Upright that carries the pan of a letter scale. Heights are above the link pin.

- Link pin: 1.5 mm tail, riveted through 2.5 mm of material, at 0. A link 4.5 mm wide swings flat against the rear face there.
- Load pin: 1.2 mm m6 dowel, gripped at 45.5 mm, parallel to the link pin. This distance must hold within 0.05 mm, or the pan tips.
- At the load pin, two 3 mm spacers, each 4.55 mm long, stand on either side, in a 12 mm gap with 0.4 mm of play.
- From 4 to 8 mm above the load pin, a swinging lever leaves only 2.4 mm round the axis.
- Pan hub: its mouth sits at 53.4 mm, 4.6 mm across, with an M3 thread from 1 to 7.5 mm inside.
- Loads: 50 N straight down, or 15 N at 33 mm to the side.
- 20,000 a year.

The lever allows a radius of 2.4 mm, so the stem is a 4 mm round. The side load bends it from the hub down to the load pin with 15 x 33 = 495 N·mm, about 95 MPa beside that pin's hole, which C260 brass carries.

The gap leaves 12 - 9.1 - 0.4 = 2.5 mm for the stem, so flats are milled to that thickness at both pins. The upper ones are 4 mm high, enough for the 3 mm spacers. The foot is upset to 5.5 mm, which leaves almost 2 mm of brass on each side of the link pin's hole.

Blank and foot are cold headed, with an M3 stud 6 mm long extruded at the top and its thread rolled. The hub screws down tight on the 4 mm shoulder, which must share the pan's bending with the thin stud; this joint is to be tested. Both pin holes are made in one jig, which holds their distance.

The model, in FreeCAD:

```python
"""Stem."""

from math import cos, radians, sin

import FreeCAD as App
import Part
from FreeCAD import Vector


def swung(r, angle):
    """The point r from the lever's own pivot, at an angle to the right of straight down."""
    return Vector(r * sin(radians(angle)), -r * cos(radians(angle)), 0)


EDGE = 0.3
THREAD = 3
THREAD_PITCH = 0.5
THREAD_BLANK = THREAD - 0.65 * THREAD_PITCH  # before the thread is rolled
PIVOT_Z = 133
ARM, ARM_RISE = 31, 38  # short arm and link between centres; their rise at zero
DROP = 45.5  # upper pivots to lower pivots
LOAD = swung(ARM, 90 + ARM_RISE)
FOOT = LOAD - Vector(0, DROP, 0)
PIN = 1.2
PRESS = 0.02  # twice the load pin's nominal interference in its hole
TIGHT = PIN - PRESS / 2
TAIL_HOLE = 1.55
COLUMN_T = 2.5
STEM_D, FOOT_D, FOOT_FLARE = 4, 5.5, 7
FLAT_T, FLAT_R = COLUMN_T, 3  # over the flats at the foot and at the load pin; their run-out
FLAT_L, STUD_L = 4, 6  # the foot's flats above its pin, and the whole of the upper ones; stud for the hub
HUB_Z = 160
FOOT_Z = PIVOT_Z + FOOT.y


def stem_body(stud=THREAD):
    """Origin at the link's pin."""
    shoulder, foot, neck = HUB_Z - FOOT_Z, FOOT_D / 2, THREAD_BLANK / 2
    end = shoulder + STUD_L
    arc = Part.Arc(
        Vector(0, 0, -foot),
        Vector(foot * sin(radians(45)), 0, -foot * cos(radians(45))),
        Vector(foot, 0, 0),
    ).toShape()
    outline = Part.makePolygon([
        Vector(foot, 0, 0),
        Vector(STEM_D / 2, 0, FOOT_FLARE),
        Vector(STEM_D / 2, 0, shoulder),
        Vector(neck, 0, shoulder),
        Vector(neck, 0, shoulder + THREAD_PITCH),
        Vector(stud / 2, 0, shoulder + 1.5 * THREAD_PITCH),
        Vector(stud / 2, 0, end - EDGE),
        Vector(stud / 2 - EDGE, 0, end),
        Vector(0, 0, end),
        Vector(0, 0, -foot),
    ])
    profile = Part.Face(Part.Wire([arc] + outline.Edges))
    return profile.revolve(Vector(0, 0, 0), Vector(0, 0, 1), 360)


stem = stem_body()
for z, length in ((0, 2 * FLAT_L), (DROP, FLAT_L)):
    width, depth, height = 2 * FOOT_D, 3 * FLAT_R, length + 2 * FLAT_R
    flat = Part.makeBox(width, depth, height, Vector(-width / 2, -depth / 2, -height / 2))
    flat = flat.makeFillet(FLAT_R, [e for e in flat.Edges if e.BoundBox.XLength > width / 2])
    for side in (-1, 1):
        stem = stem.cut(flat.translated(Vector(0, side * (FLAT_T + 3 * FLAT_R) / 2, z)))

for z, hole in ((0, TAIL_HOLE), (DROP, TIGHT)):
    stem = stem.cut(Part.makeCylinder(hole / 2, 2 * FOOT_D, Vector(0, -FOOT_D, z), Vector(0, 1, 0)))

result = stem
Part.show(result)
```
